- If a balancer's main spring breaks, its outer coil spreads and pushes this pin outward. The pin then strikes a fixed stop and halts the rope drum.
- Datum: drum axis; all places are radii, in mm.
- Spring case: wall from 69 to 70, hole 7.4. The pin goes in from inside the case. The spread coil comes out to the wall.
- Bracket on the case: from 79.5 to 82.5, hole 7.4.
- Return spring: 9 outside, 8 bore, between bracket and a 6 mm E-ring (DIN 6799, 0.7 thick) that rests on the case.
- Stops: three, 10 mm thick, with tips at 84.8. The pin must pass below them in normal running and overlap them by 2.5 or more when out.
- Housing wall: 88.5.
- Blow: about 4 kN in the rope (estimate) × 76.5 / 86 = 3.6 kN sideways on the tip.
- Dust and oil mist; 20,000 a year.

The pin needs two positions: tip clear of the stops, and tip well behind them. At rest it ends at radius 83.5, 1.3 below the stops. Pushed out by 4 mm it ends at 87.5, which overlaps them by 2.7 and stays 1 mm off the housing.

A 10 mm head inside the case gives the coil a face to push on. It also ends the stroke, as it cannot pass the 7.4 hole. The E-ring's groove sits at the case's outer wall and sets the rest position.

The shank is 7 mm. The blow lands about 3.6 mm beyond the bracket and bends it there with 3,600 × 3.6 / 33.7 mm³ = 385 MPa. 23MnB4 hardened to 38 HRC bears that with a margin for the estimate. The groove, only 6 mm across, lies between bracket and case, where the bending is already falling off.

Head and shank are cold headed and the groove is rolled in, which wastes almost no steel at 20,000 a year. The surface is blackened.

The part in OpenSCAD (millimetres):

```openscad
// Safety pin.

$fn = 96;

CASE_R = 69;
CASE_T = 1;
SAFETY_NOSE_R = 63.5;
SAFETY_TIP_R = 83.5;
SAFETY_PIN_D = 7;
SAFETY_HEAD = [10, 1.3];
CASE_OUTER_R = CASE_R + CASE_T;
E_RING_GROOVE = 6;
E_RING_SLOT = 0.75;

// Heights are from the case's outer wall, on which the E-ring rests; the head, inside the case, ends the stroke.
module safety_pin_section() {
    r = SAFETY_PIN_D / 2;
    head_r = SAFETY_HEAD[0] / 2;
    groove_r = E_RING_GROOVE / 2;
    nose = SAFETY_NOSE_R - CASE_OUTER_R;
    tip = SAFETY_TIP_R - CASE_OUTER_R;

    polygon([
        [0, nose], [head_r - 0.3, nose], [head_r, nose + 0.3],
        [head_r, nose + SAFETY_HEAD[1]], [r, nose + SAFETY_HEAD[1]],
        [r, 0], [groove_r, 0], [groove_r, E_RING_SLOT], [r, E_RING_SLOT],
        [r, tip - 0.2], [r - 0.2, tip], [0, tip]
    ]);
}

rotate_extrude() safety_pin_section();
```
